This part closes the back of a robot joint's motor and carries the rear shaft bearing and the brake, at up to 80 °C; 2,000 are needed a year. Measured backwards from the housing's rear face, on the motor axis: the housing is 83 mm across with a 71.91 bore and three M2.5 threads on a 78 circle at 90, 210 and 330°; the coils, between 48 and 68 across, end at -2.5; the rotor that turns inside them, 45 across, ends at -7, and from there its shaft is 19.5 thick up to the bearing; the 17 x 26 x 5 bearing starts at -3 and takes the shaft's thrust both ways; and the 1.2 N m brake, 56 across with a 25.96 spigot 1 mm long, seats at +3 by three M2.5 screws on a 50 circle at 30, 150 and 270°. A sensor bracket that also sheds about 4 W stands on that same +3 plane, with M2.5 screws on a 66 circle at 0, 120 and 240°, and three motor leads come out at 60°, 32.5 mm from the axis.

Bearing, brake and housing must share one axis, so I turn the plate from 6061, which also passes the bracket's heat on to the housing. A 71.87 spigot centres it with 0.04 of play. One bore of 25.988 is 6 deep: 5 for the bearing, pressed in with 0.012 of interference at 20 °C, and 1 for the brake's spigot, which shuts the bearing in. At the front a 1.5 mm lip with a 23 bore stops the outer ring, so thrust is held both ways. At 80 °C the bore has grown 0.018 more than the steel ring (26 x 60 x 11.6e-6), so the press is gone and the ring has 0.006 of play. Lip and spigot still hold it endways, and as the load on the outer ring stands still, a fit this slightly loose will do. The 30 mm boss round the seat reaches forward inside the coils.

Inside the spigot the plate is 4.5 thick, which leaves 1 mm to the coils and gives the M2.5 threads 1.8 diameters. The brake's 1.2 N m puts only 48 N on its screw circle. The rim is 3 thick, with clearance holes. A slot 8 wide, open at the rim and ending 30 from the axis, lets the leads out clear of the brake.

The part in build123d (millimetres):

```python
"""Large end plate. Z points backwards; the housing's rear face, from which the brief measures, is at Z = 76.5."""

import math
from dataclasses import dataclass
from build123d import *

PILOT_PLAY = 0.04
BEARING_FIT = 0.012
SHRINK_FIT = 0.09
DRILL_POINT = 140
PITCH = {2: 0.4, 2.5: 0.45, 3: 0.5, 4: 0.7, 5: 0.8, 6: 1, 8: 1}
CLEARANCE = {2: 2.4, 2.5: 2.9, 3: 3.4, 4: 4.5, 5: 5.5, 6: 6.6}
BEARINGS = {"6805": (25, 28.8, 37, 7), "6705": (25, 27.4, 32, 4), "6803": (17, 19.9, 26, 5), "6701": (12, 13.9, 18, 4),
            "685": (5, 6.9, 11, 5), "684": (4, 5.6, 9, 4)}  # bore, inner ring, outside, width


@dataclass(frozen=True)
class ScrewCircle:
    """A circle of screws."""
    count: int
    d: float
    length: float
    across: float
    start: float = 0


@dataclass(frozen=True)
class Bridge:
    """Two rows of three transistors, one on each side of the motor socket's pins."""
    transistor: str
    row: float  # from the pins
    pitch: float  # of the three legs
    pad: tuple  # the gap pad under a row, before it is squeezed


@dataclass(frozen=True)
class Drive:
    """A joint cartridge. Its Z runs from the output edge of the silver band back to the driver board."""
    name: str
    gear: int  # size of the strain wave gear
    outside: float
    band: float
    band_seam: float  # angle
    neck: float  # length of a link's seat under the band
    radial: ScrewCircle  # through a link's neck; across is the seat's bore
    dowel: float  # angle
    roller: tuple  # crossed roller bearing: rollers, race, outside
    roller_rating: tuple  # kN, dynamic and static
    levels: tuple  # z of the inner ring's face, the race, the inner and the outer ring's back, the carrier's face, and the cup's boss
    outer_screws: ScrewCircle
    inner_screws: ScrewCircle
    cup: tuple  # diameter, length, boss
    ring: tuple  # circular spline: outside behind its flange, width of the teeth
    stator: tuple  # outside, bore, stack, end turns
    rotor_bore: float
    front_bearing: str
    brake: tuple  # outside, length, N m
    pillars: float  # circle
    plate: str  # size of the encoder plate
    bridge: Bridge
    torque: tuple  # N m: the motor's rated, the gear's average and repeated peak
    bus: tuple  # contacts for each pole of the supply, in and onward
    fuse: float  # amps, of the onward supply; none where its wires bear the box's breaker
    grams: tuple  # the roller bearing's outer and inner ring, circular spline, cup, wave generator, motor, brake
    walls: tuple = ()  # angles from and to; the encoder plate stands on these in place of pillars

    seat = property(lambda s: s.radial.across)
    neck_d = property(lambda s: s.outside - 2.2)
    skirt_d = property(lambda s: s.outside - 2 * BAND_T - 0.2)
    can_d = property(lambda s: s.stator[0] + 11)
    front = property(lambda s: BEARINGS[s.front_bearing])
    shoulder_d = property(lambda s: math.floor(s.front[1]))
    board_d = property(lambda s: s.pillars + 2 * BOARD_RIM)
    plate_screws = property(lambda s: ScrewCircle(3, 2.5, 8, s.stator[0] + 6, 90))
    brake_screws = property(lambda s: ScrewCircle(3, 2.5, 12, s.brake[0] - 6, 30))
    race_ahead = property(lambda s: s.z_race < s.z_cup)  # of the cup; else it lies round the cup
    rated = property(lambda s: round(min(s.torque[0] * RATIO * EFFICIENCY, s.torque[1])))
    amps = property(lambda s: round(s.torque[0] / TORQUE_CONSTANT, 1))
    stator_seat = property(lambda s: s.stator[0] - SHRINK_FIT)
    groove = property(lambda s: s.roller[0] * math.sqrt(0.5))
    nose_d = property(lambda s: s.roller[1] + 10 * s.race_ahead)
    z_inner = property(lambda s: s.levels[0])
    z_race = property(lambda s: s.levels[1])
    z_inner_end = property(lambda s: s.levels[2])
    z_outer = property(lambda s: s.neck + 1)
    z_outer_end = property(lambda s: s.levels[3])
    z_carrier = property(lambda s: s.levels[4])
    z_cup = property(lambda s: s.levels[5])
    z_hub = property(lambda s: s.z_cup + CUP_BOSS_T)
    z_ring = property(lambda s: s.z_gear - s.ring[1])
    z_gear = property(lambda s: s.z_cup + s.cup[1])
    z_wall = property(lambda s: s.z_gear + LIP + s.front[3])
    z_stack = property(lambda s: s.z_wall + 0.5 + s.stator[3])
    z_plate = property(lambda s: s.z_stack + s.stator[2] + s.stator[3] + 1)
    z_brake = property(lambda s: s.z_plate + LIP + PLATE_RIM)
    z_rear = property(lambda s: s.z_brake - BRAKE_SPIGOT - REAR[3])
    z_encoder = property(lambda s: s.z_brake + s.brake[1] + BRAKE_GAP)
    z_output_ring = property(lambda s: s.z_encoder + TRACK_T + RUNNING_GAP)
    z_steady = property(lambda s: s.z_output_ring + RING_HUB[1] + RUNNING_GAP)
    z_top = property(lambda s: s.z_steady + TRACK_T)
    z_board = property(lambda s: s.z_top + ENCODER_PLATE_T + BOARD_GAP)


RATIO = 100
EFFICIENCY = 0.8
TORQUE_CONSTANT = 0.07  # N m for each A rms: at 3000 rpm the windings give 18 V peak between two leads, and the rated current asks 3 V more
LIP = 1.5
PLATE_RIM = 3
RUNNING_GAP = 0.5
BAND_T = 0.5
CUP_BOSS_T = 3.5
REAR_BEARING = "6803"
REAR = BEARINGS[REAR_BEARING]
BRAKE_SPIGOT = 1
BRAKE_GAP = 2.5
TRACK_T = 2
RING_HUB = (26, 3.5)
ENCODER_PLATE_T = 3
PLATE_WALL_SCREW = 35
MOTOR_LEAD_ANGLE = 60
LEAD_NOTCH = (8, 6)  # wide, and deep inside the stator's rim
BOARD_RIM = 3.5
BOARD_GAP = 3
LARGE_BRIDGE = Bridge("CSD18540Q5B", 5.5, 6, (6, 16.5, 2.5))
LARGE = Drive("Large", 25, outside=96, band=44, band_seam=250, neck=9, radial=ScrewCircle(12, 3, 8, 88), dowel=15,
              roller=(4, 62, 85), roller_rating=(9.6, 15), levels=(5, 10.6, 14.5, 26, 33, 13),
              outer_screws=ScrewCircle(12, 3, 25, 78, 7.5), inner_screws=ScrewCircle(12, 4, 10, 48), cup=(62, 22, 40), ring=(72, 8),
              stator=(72, 46, 21, 4.5), rotor_bore=25, front_bearing="6805", brake=(56, 12, 1.2), pillars=66, plate="Large", bridge=LARGE_BRIDGE,
              torque=(1.05, 86, 125), bus=(4, 4), fuse=0, grams=(300, 190, 130, 50, 105, 525, 190), walls=((-9, 9), (70, 250)))


@dataclass
class Holes:
    """Like holes. Each runs from its place along that place's -Z."""
    places: list
    d: float
    depth: float
    tapped: bool = False
    reamed: bool = False
    through: bool = False
    sink: float = 0  # diameter of a countersink
    counterbore: tuple = ()  # diameter, depth
    runout: float = 0.6  # drilled beyond a reamer's end
    point: float = DRILL_POINT

    drill = property(lambda s: s.d - PITCH[s.d] if s.tapped else round(s.d - 0.2, 1) if s.reamed else s.d)
    drilled = property(lambda s: s.depth + (0 if s.through else 1.6 * PITCH[s.d] if s.tapped else s.runout * s.reamed))


def around(circle, z, up=True):
    """Places on a screw circle, facing +Z or -Z."""
    return [Rot(Z=circle.start + k * 360 / circle.count) * Pos(circle.across / 2, 0, z) * Rot(X=0 if up else 180) for k in range(circle.count)]


def polar(radius, angle):
    return radius * math.cos(math.radians(angle)), radius * math.sin(math.radians(angle))


def broken(profile):
    """A closed profile of (diameter, z) or (diameter, z, chamfer), with its chamfers drawn out."""
    points = []
    for k, (d, z, *edge) in enumerate(profile):
        for other in (profile[k - 1], profile[(k + 1) % len(profile)]) if edge else ():
            share = edge[0] / math.hypot((other[0] - d) / 2, other[1] - z)
            points.append((d + (other[0] - d) * share, z + (other[1] - z) * share))
        points += [] if edge else [(d, z)]
    return points


def half_section(profile):
    return Face(Wire.make_polygon([(d / 2, 0, z) for d, z in broken(profile)]))


def turned(profile):
    return Solid.revolve(half_section(profile), 360, Axis.Z)


def drill(*patterns):
    """Cuts holes in the piece that is being built."""
    cutters = []
    for holes in patterns:
        d, depth = holes.d, holes.depth
        if holes.counterbore:
            mouth = [(holes.counterbore[0], 0), (holes.counterbore[0], -holes.counterbore[1]), (d, -holes.counterbore[1])]
        else:
            mouth = [(holes.sink + 0.4, 0.2), (d, (d - holes.sink) / 2)] if holes.sink else [(d, 0)]
        point = holes.drill / 2 / math.tan(math.radians(holes.point / 2))
        pilot = [(holes.drill, -depth), (holes.drill, -holes.drilled)] if holes.drilled > depth else []
        end = [(0, -depth)] if holes.through else [*pilot, (0, -holes.drilled - point)]
        cutter = turned([(0, 0.3), (mouth[0][0], 0.3), *mouth, (d, -depth), *end]).clean()
        cutters += [place * cutter for place in holes.places]
    add(cutters, mode=Mode.SUBTRACT)


def bar(a, b, width):
    """A flat bar with round ends about two points."""
    a, b = Vector(*a), Vector(*b)
    along = (b - a).normalized() * width / 2
    side = Vector(-along.Y, along.X)
    return Face(Wire([Edge.make_line(a - side, b - side), Edge.make_three_point_arc(b - side, b + along, b + side),
                      Edge.make_line(b + side, a + side), Edge.make_three_point_arc(a + side, a - along, a - side)]))


def pillar_circle(drive):
    return ScrewCircle(3, 2.5, PLATE_WALL_SCREW if drive.walls else 12, drive.pillars)


def end_plate_profile(drive):
    z, spigot, seat, boss, front = drive.z_plate, drive.stator_seat - PILOT_PLAY, REAR[2] - BEARING_FIT, REAR[2] + 4, drive.z_rear - LIP
    return [(REAR[2] - 3, front), (boss, front, 0.3), (boss, z), (spigot, z, 0.3), (spigot, z + LIP), (drive.can_d, z + LIP), (drive.can_d, drive.z_brake, 0.3),
            (seat, drive.z_brake, 0.3), (seat, drive.z_rear), (REAR[2] - 3, drive.z_rear)]


def end_plate_holes(drive):
    pillars, thick = around(pillar_circle(drive), drive.z_brake), PLATE_RIM + LIP
    return [Holes(around(drive.plate_screws, drive.z_brake), CLEARANCE[2.5], PLATE_RIM, through=True),
            Holes(pillars, CLEARANCE[2.5], PLATE_RIM, through=True) if drive.pillars > drive.stator[0] else Holes(pillars, 2.5, thick, tapped=True, through=True),
            Holes(around(drive.brake_screws, drive.z_brake), 2.5, thick, tapped=True, through=True)]


def lead_notch(drive):
    """The two ends of the middle line of the notch for the motor's leads."""
    return polar(drive.stator[0] / 2 - LEAD_NOTCH[1] + LEAD_NOTCH[0] / 2, MOTOR_LEAD_ANGLE), polar(drive.can_d / 2 + LEAD_NOTCH[0], MOTOR_LEAD_ANGLE)


drive = LARGE

with BuildPart() as piece:
    revolve(half_section(end_plate_profile(drive)), Axis.Z)
    extrude(Pos(Z=drive.z_plate) * bar(*lead_notch(drive), LEAD_NOTCH[0]), drive.z_brake - drive.z_plate, mode=Mode.SUBTRACT)
    drill(*end_plate_holes(drive))

result = piece.part
```
